Design the plate that steers a sinking post; one stands on each flank of a mast, 200 a year.

The datum is the axis of the post's foot roller (26 mm diameter, 12 mm wide) with the lift up. The post's pivot is 180 mm above it and travels 195 mm straight down. The post starts upright and must end leaning 22 degrees, foot forward. The roller presses forward with up to 1.6 kN.

Positions are given as ahead/up:
- mast threads, five M5: 156/+40, then every 52 mm down
- mast pins, 6 mm: 156/+14 and 156/−142
- tubes crossing the mast: 34 mm at 152/−212, 27 mm at 148.5/+83
- tie, two M5: −12.2/−142.9 and −17.1/−130.8
- switches, M3: 118.2/+60.2, 107.9/+38, 118.2/−119.2, 107.9/−97

The cover's back is 100 mm behind the datum and slopes forward by 23 degrees going down. Indoors, unlubricated.

The roller's path is the part; the rest holds it to the mast. The groove runs straight for 15 mm, bends forward on a 90 mm radius, then slopes at 24.5°. When the pivot has sunk 195 mm, the foot is 67 mm forward: asin(67 / 180) = 22°.

The groove is 27 mm wide for the 26 mm roller. The roller runs on the front flank, and the rear one only keeps it in. On 6 mm of plate, 1.6 kN makes a contact pressure of about 870 MPa, so I choose C45 and induction harden the flanks.

The laser cuts the outline and leaves stock in the groove, which is then milled. Two holes clamp the plate for that.

The front edge stops short of both tubes, and the rear follows the groove inside the sloping cover. Two windows take out weight. Pins fix the position, so the screws' 5.5 mm holes can have clearance.

The model, in CadQuery:

```python
"""Cam plate. In side view: x runs to the rear and y up, and the brief's datum is at (282, 390). The groove is straight at the top, and swings the post's foot forward as it sinks."""

from math import cos, radians, sin
import cadquery as cq

TUBE_D = 34
CROSS_Y = (130, 374)
PLATE_T = 8
SEAT_DEPTH = 1
MAST_BACK = CROSS_Y[0] + TUBE_D / 2
SEAT_Y = MAST_BACK + PLATE_T - SEAT_DEPTH
STROKE = 195  # how far the post's pivot sinks
POST_Y = 282
PIVOT_Z = 570
FOLLOWER_ARM = 180
ROLLER_D = 26
GROOVE_PLAY = 1
AXLE_Z = PIVOT_Z - FOLLOWER_ARM
GROOVE_STRAIGHT, GROOVE_R, GROOVE_SLOPE, GROOVE_RUN, GROOVE_OVER = 15, 90, 24.5, 143, 8
TILT = 22
CAM_T, CAM_HOLE_D = 6, 5.5
CAM_SCREWS = [(126, z) for z in (222, 274, 326, 378, 430)]
CAM_WINDOWS = [[(150, 362), (241, 362), (243, 408), (150, 420)], [(150, 306), (218, 306), (234, 344), (150, 344)]]
CAM_PINS = [(126, 248), (126, 404)]
CAM_TOOLING = [(180, 222), (256, 420)]  # they hold the plate down while its groove is milled
SWITCH_Y = 169
SWITCH_HOLES = (22.2, 10.3)
TIE_AT = (292, 255)
TIE_T = 10
TIE_HOLES = (-6.5, 6.5)
DOG_Z = 458
SWITCH_ARM = 26
OVERTRAVEL = 4
SWITCH_HINGE = (34 - SWITCH_HOLES[0] / 2 - SWITCH_ARM, 9.6)  # V-156: the roller is 34 from the rear hole
SWITCHES = [(z + way * (OVERTRAVEL - SWITCH_HINGE[0] - SWITCH_ARM), way) for z, way in ((DOG_Z, 1), (DOG_Z - STROKE, -1))]  # height, and the way its roller points


def rounded(corners):
    """A plate CAM_T thick, its outline through (x, y, radius) corners."""
    body = cq.Workplane("XY").polyline([c[:2] for c in corners]).close().extrude(CAM_T)
    for x, y, r in corners:
        body = body.edges(cq.selectors.NearestToPointSelector((x, y, CAM_T / 2))).fillet(r)
    return body


def through(points, d):
    """Pins to cut holes through the plate."""
    return cq.Workplane("XY").pushPoints(points).circle(d / 2).extrude(CAM_T)


def groove_point(r, t, run=0):
    """A point in side view: at angle t down the curve of radius r, then run further along its tangent."""
    x, y = POST_Y + GROOVE_PLAY / 2 - GROOVE_R, AXLE_Z - GROOVE_STRAIGHT
    return (x + r * cos(t) - run * sin(t), y - r * sin(t) - run * cos(t))


def groove(width):
    a = radians(GROOVE_SLOPE)
    inner, outer = GROOVE_R - width / 2, GROOVE_R + width / 2
    top, bottom = -(GROOVE_STRAIGHT + GROOVE_OVER), GROOVE_RUN + GROOVE_OVER
    return (
        cq.Workplane("XY")
        .moveTo(*groove_point(inner, 0, top))
        .threePointArc(groove_point(GROOVE_R, 0, top - width / 2), groove_point(outer, 0, top))
        .lineTo(*groove_point(outer, 0))
        .threePointArc(groove_point(outer, a / 2), groove_point(outer, a))
        .lineTo(*groove_point(outer, a, bottom))
        .threePointArc(groove_point(GROOVE_R, a, bottom + width / 2), groove_point(inner, a, bottom))
        .lineTo(*groove_point(inner, a))
        .threePointArc(groove_point(inner, a / 2), groove_point(inner, 0))
        .close()
        .extrude(CAM_T)
    )


def switch_screws():
    return [(SWITCH_Y + s * SWITCH_HOLES[1] / 2, z - way * s * SWITCH_HOLES[0] / 2) for z, way in SWITCHES for s in (-1, 1)]


TIE_PLACE = cq.Location((0, *TIE_AT), (1, 0, 0), 90 - TILT)
TIE_SCREWS = [(TIE_PLACE * cq.Location((0, y, -TIE_T / 2))).toTuple()[0][1:] for y in TIE_HOLES]


def cam_outline():
    clear = SEAT_Y + 1
    return rounded([(112, 207, 6), (clear, 207, 10), (186, 164, 15), (244, 164, 20), (272, 216, 30), (302, 238, 15), (314, 268, 30), (314, 426, 25),
                    (192, 447, 10), (182, 468, 6), (clear, 468, 6), (clear, 447, 6), (112, 447, 6)])


plate = cam_outline()
for window in CAM_WINDOWS:
    plate = plate.cut(rounded([(*corner, 10) for corner in window]))
plate = (
    plate.cut(groove(ROLLER_D + GROOVE_PLAY))
    .cut(through(CAM_SCREWS + CAM_TOOLING + TIE_SCREWS, CAM_HOLE_D))
    .cut(through(CAM_PINS, 6))
    .cut(through(switch_screws(), 3))
)

result = plate
```
